Two upright ribs, each 14 thick, run side by side across the lid of a wafer load lock, and this crosspiece braces one against the other; 24 are needed a year. It meets their flat inner faces, 108 apart, with its axis 33.5 above the lid, where the ribs are 43 high. Operators also take hold of it with gloved fingers, pulling with up to 250 N, in room air and after bakes at 100 °C.

A brace that is also a handle should be round, so this is a plain bar turned from 6061-T6 and anodised against wear from gloves.

Its length of 108 sets the gap between the ribs, and its square ends keep them from leaning. The diameter of 19 fills the height available: the top comes level with the ribs at 43, while 24 stays free underneath for fingers.

Strength is no concern. Taken as simply supported, with 250 N in the middle, it sees 250 x 108/4 = 6750 N mm on a section modulus of 673 mm³, or 10 MPa.

Each end has a central M5 thread, so one screw through each rib holds it. The screw enters 11.5, more than twice its diameter, which suits a thread in aluminium. Edges are chamfered 0.5.

CAD program (build123d, mm):

```python
"""Rib tie, drawn upright: its axis is Z and the origin is at mid-length. On the lid it lies level, with its axis 33.5 up."""

from build123d import *

PITCH = {2: 0.4, 3: 0.5, 4: 0.7, 5: 0.8, 6: 1, 8: 1.25}
CORE = {2: 1.6, 3: 2.5, 4: 3.3, 5: 4.2, 6: 5, 8: 6.8}
THREAD_PAST, CORE_PAST = 1.5, 3.5  # pitches that a blind thread and its core hole run past the screw
EDGE = 0.5
RIB_T = 14
RIB_PITCH = 122
TIE_D = 19
TIE_SCREW_L, TIE_SCREW_SUNK = 20, 5.5
TIE_SCREW_GRIP = TIE_SCREW_L + TIE_SCREW_SUNK - RIB_T
TIE_L = RIB_PITCH - RIB_T
BELOW = (Align.CENTER, Align.CENTER, Align.MAX)
FLIP = Rot(180, 0, 0)


def up(height):
    return Pos(0, 0, height)


def drill(diameter, depth):
    Cylinder(diameter / 2, depth, align=BELOW, mode=Mode.SUBTRACT)


def tap(size, grip):
    """A blind tapped hole for a screw that enters by grip; the core hole runs on past the thread."""
    drill(size, grip + THREAD_PAST * PITCH[size])
    drill(CORE[size], grip + CORE_PAST * PITCH[size])


def end_seats(length, holes):
    return [end * up(length / 2) * hole for end in (Pos(), FLIP) for hole in holes]


diameter = TIE_D
length = TIE_L
size = 5
grip = TIE_SCREW_GRIP
holes = [Pos()]

with BuildPart() as bar:
    Cylinder(diameter / 2, length)
    chamfer(bar.edges().filter_by(GeomType.CIRCLE), EDGE)
    with Locations(*end_seats(length, holes)):
        tap(size, grip)

result = bar.part
```
